An aluminium end shield must hold the outer ring of a 40 by 80 by 18 mm ball bearing firmly while it warms from 20 to 100 C. This piece goes between the two. The bearing's front face rests on the shield's shoulder, and a flat plate clamps the ring from behind, so nothing here may stand beyond the bearing's rear face. Once everything is in place the ring needs a K6 seat. The shield has metal for a bore of up to 90 mm, and four M4 screws for the clamping plate, which is 114 mm across, stand at 50 mm radius. Expect about 700 N of radial load. 1,500 are needed a year.

Aluminium outgrows steel by about 0.0008 mm per kelvin at 80 mm, so a bare seat would open 0.06 mm at 100 C and leave the ring to the plate's clamp alone. A C45 liner loses less, but it does not keep the fit. Its shrink closes the bore by 0.065 mm when cold and by only 0.02 mm at 100 C, so the bore opens 0.045 mm and the ring has about 0.04 mm of play.

The plate must then hold the ring. Against 700 N, with a friction of 0.12 on both faces, that takes 2.9 kN. Four M4 screws at 3 kN each pull 12 kN. They stand 10 mm outside the ring and 7 mm inside the plate's edge, so at least 7/17 of that, 4.9 kN, presses on the ring. The shield also outgrows the ring by 0.014 mm in length, which the plate's 0.2 mm of bend takes up.

The liner itself must stay tight in the aluminium. I make it 88.1 mm outside for an 88 mm seat; of that 0.1 mm, about 0.03 is left at 100 C. A 4 mm wall is stiff enough to turn accurately and leaves 4 mm of metal to M4 threads at 50 mm radius.

Shrinking closes the bore by about 0.065 mm, so a bore turned to 80.06 mm would end up in the middle of K6. But K6 is only 0.019 mm wide, and IT6 on the bore, the outside and the seat adds up to about ±0.024 mm, so some liners would miss it by up to 0.015 mm. So I turn the bore to 79.7 mm, which the shrink closes to about 79.64 mm, and it is finished to K6, 79.985 to 80.004 mm, once the liner sits in the shield. That takes about 0.18 mm off a wall turned to 4.2 mm, and leaves the 4 mm. I ask the shield's designer to take this cut in one clamping with the shield's own centring diameter, so that the bearing sits true to it. The length is 17.8 mm, 0.2 less than the bearing, so the plate clamps the ring and not the liner. It is turned and parted from tube, with 0.5 mm chamfers. Finishing leaves 0.3 mm of those at the bore, and the front one lets the tool run out before it meets the shoulder.

The model, in build123d:

```python
"""Front bearing liner."""

import math
from build123d import *

LEAD_IN = 0.5
NIP = 0.2  # what a clamped ring stands proud of its seat
BEARING_LINER_T, BEARING_LINER_SHRINK = 4, 0.1  # tight in the aluminium up to 130 C
FRONT_LINER_STOCK = 0.3  # on the bore's diameter, which is finished to K6 once the liner sits in the shield
FRONT_BEARING = (40, 80, 18)  # 6208
FRONT_BEARING_Z = 1
FRONT_BEARING_END = FRONT_BEARING_Z + FRONT_BEARING[2]
FRONT_HUB_Z = FRONT_BEARING_END - NIP
FRONT_LINER_D = FRONT_BEARING[1] + 2 * BEARING_LINER_T
CAST_FILLET = 3


def chamfered(outline):
    """The corners of a turned outline, with each chamfer as two of them."""
    corners = []
    for k, (d, z, *size) in enumerate(outline):
        for other in (outline[k - 1], outline[(k + 1) % len(outline)]) if size else ():
            share = size[0] / math.hypot((other[0] - d) / 2, other[1] - z)
            corners.append((d + (other[0] - d) * share, z + (other[1] - z) * share))
        if not size:
            corners.append((d, z))
    return corners


def half_section(outline, rounded=(), radius=CAST_FILLET):
    """The face to revolve; rounded lists the corners that get a fillet."""
    with BuildSketch(Plane.XZ, mode=Mode.PRIVATE) as section:
        with BuildLine():
            Polyline(*[(d / 2, z) for d, z in chamfered(outline)], close=True)
        make_face()
        if rounded:
            fillet([section.vertices().sort_by_distance((outline[k][0] / 2, outline[k][1], 0))[0] for k in rounded], radius)
    return section.sketch


def ring_section(inner, outer, z0, z1, edge=0):
    size = (edge,) if edge else ()
    return half_section([(inner, z0, *size), (outer, z0, *size), (outer, z1, *size), (inner, z1, *size)])


FRONT_LINER = (FRONT_BEARING[1] - FRONT_LINER_STOCK, FRONT_LINER_D + BEARING_LINER_SHRINK, FRONT_HUB_Z - FRONT_BEARING_Z)

bore, d, length = FRONT_LINER
with BuildPart() as liner:
    revolve(ring_section(bore, d, 0, length, LEAD_IN), Axis.Z)

result = liner.part
```
